In a ratchet lopper, two parallel links push the blade through a cross pin that steps from notch to notch in the blade's tail.

- Datum: the middle plane between the links.
- Links: 2.5 mm thick, inner faces at ±2.65 mm, holes 6.2 mm.
- Blade: hardened, from -2.5 to +1.4 mm, with notches of 3.05 mm radius.
- Retaining parts: M4 lock nut, 5 mm high, and a washer of 8 x 4.3 x 0.5 mm.
- The pin must roll freely when the nut is tight, and the links must not be pinched.
- Thrust from blade to links is up to 6 kN.
- Grit, sap and rain; 10,000 cuts of several steps each.
- Yearly need: 50,000.

Rolling under 6 kN needs a hard skin over a tough core, so the pin is cold headed in 16MnCr5, case-hardened to 56 HRC where it runs, and zinc plated.

Its 6 mm shank fits the notches with 0.05 mm of radius to spare. The blade sits 0.55 mm off centre, so one link takes 3,420 N, and shear there is 3,420/28.3 = 121 MPa. Bending between the links is about 8.6 N·m, or 410 MPa.

The shank is 10.5 mm long, against 10.3 mm over the links. The nut draws the washer against its shoulder and leaves 0.2 mm free, so pin and links can turn. A relief 3.1 mm in diameter and 1 mm long lets the nut come fully home, and the M4 end stands 1 mm past it. On the other side a hexagon head, 10 mm across flats, retains the pin and takes a spanner.

The part in CadQuery (millimetres):

```python
"""Pawl pin. Its nut draws a washer against the shoulder, over a relief, and leaves the pin free to roll.

Here z = 0 is the head's underside and the head points up. In the lopper the head points down,
and its underside lies at -5.25 mm from the middle plane between the links.
"""

import cadquery as cq

PLATE = 5
LINK_T = 2.5
LINK_GAP = 0.15
PLAY = 0.2
M4 = 4
PAWL_HEAD = (10, 3)
PAWL_D = 6
PIN_THREAD = 6.5
RELIEF_D = 3.1
RELIEF_L = 1
LINK_IN = PLATE / 2 + LINK_GAP
LINK_OUT = LINK_IN + LINK_T
PAWL_L = 2 * LINK_OUT + PLAY


def hexagon(flats, height):
    """A hexagon on z = 0 with chamfered corners."""
    prism = (
        cq.Workplane("XY")
        .polygon(6, flats, circumscribed=True)
        .extrude(height)
        .rotate((0, 0, 0), (0, 0, 1), 30)
    )
    return (
        cq.Workplane("XY")
        .circle(0.6 * flats)
        .extrude(height)
        .edges("%CIRCLE")
        .chamfer(0.11 * flats)
        .intersect(prism)
    )


shank = (
    cq.Workplane("XY")
    .circle(PAWL_D / 2)
    .extrude(-PAWL_L)
    .faces("<Z")
    .workplane()
    .circle(RELIEF_D / 2)
    .extrude(RELIEF_L)
    .faces("<Z")
    .workplane()
    .circle(M4 / 2)
    .extrude(PIN_THREAD - RELIEF_L)
    .faces("<Z")
    .edges()
    .chamfer(0.5)
)

result = hexagon(*PAWL_HEAD).union(shank)
```
